A trailer dolly carries its hitch on a short arm that stands out from the front face of a cross tube. Design that arm. Measure forward from the tube's front face and up from its underside.

1. The cross tube's face is 51 mm high.
2. A vertical pipe, 60.3 mm outside and 52.5 inside, is joined to the arm's top, with its axis 92 mm forward.
3. A 50.8 mm post slides in the pipe. At its lowest setting it passes into the arm and stands there, with its foot no more than 6 mm above the underside.
4. Loads: 5.8 kN down the post, and 3.7 kN forward or backward at a ball up to 536 mm above the underside.
5. The arm leaves through a cover opening 84 mm wide, whose top is at 57 mm.
6. Rain runs down the post and mustn't collect.
7. 300 a year.

The arm must be stiff in bending, yet hollow enough to let a post in. A 76.2 × 50.8 rectangular tube with 4.76 walls does both, and its height matches the cross tube's face. It is S355, sawn to 131 mm, which leaves a landing of about 9 mm ahead of the pipe.

At the root, 5.8 kN × 92 mm plus 3.7 kN × 510 mm make 2.4 kN m. The full section's modulus is about 16,300 mm³, so the stress is 148 MPa.

A 53 mm hole through the top wall only, 39 mm from the front end, passes the post with 1.1 mm to spare each side. The bottom wall stays whole beneath it and is the post's lowest stop, 4.76 above the underside. The hole takes most of the top wall's width, so the pipe's weld has to bridge it. That place is to be load-tested.

A 10 mm hole in the bottom wall, 49 mm from the cross tube, lets the rain out.

CAD program (CadQuery, mm):

```python
"""Stub.

x runs from its front end back to the cross tube's face, z up from its mid-height.
BOX_FRONT, TUBE_FACE, BALL_Y, STUB_FROM and STUB_DRAIN_Y are measured rearward from the dolly's nose.
"""

import cadquery as cq

SHEET = 1.5
BOX_FRONT = 656
DRAIN = 10
TUBE_W, TUBE_H, TUBE_WALL, TUBE_R = 76.2, 50.8, 4.76, 8  # 3 x 2 x 3/16 in
RIVET_HEAD = 1.5  # heads of the cross tube's rivet nuts, which hold the cover's front wall off its face
TUBE_FACE = BOX_FRONT + SHEET + RIVET_HEAD
BALL_Y = 567
STUB_FROM, STUB_HOLE = 528, 53
STUB_DRAIN_Y = 610
STUB_LENGTH = TUBE_FACE - STUB_FROM


def rounded_bar(width, height, radius):
    return cq.Workplane("YZ").rect(width, height).extrude(STUB_LENGTH).edges("|X").fillet(radius)


tube = rounded_bar(TUBE_W, TUBE_H, TUBE_R).cut(
    rounded_bar(TUBE_W - 2 * TUBE_WALL, TUBE_H - 2 * TUBE_WALL, TUBE_R - TUBE_WALL)
)
# at its lowest the post stands on the stub's floor
tube = tube.cut(
    cq.Workplane("XY", origin=(BALL_Y - STUB_FROM, 0, TUBE_H / 2))
    .circle(STUB_HOLE / 2)
    .extrude(-2 * TUBE_WALL)
)
# lets out the rain that runs down the post
tube = tube.cut(
    cq.Workplane("XY", origin=(STUB_DRAIN_Y - STUB_FROM, 0, -TUBE_H / 2))
    .circle(DRAIN / 2)
    .extrude(2 * TUBE_WALL)
)

result = tube
```
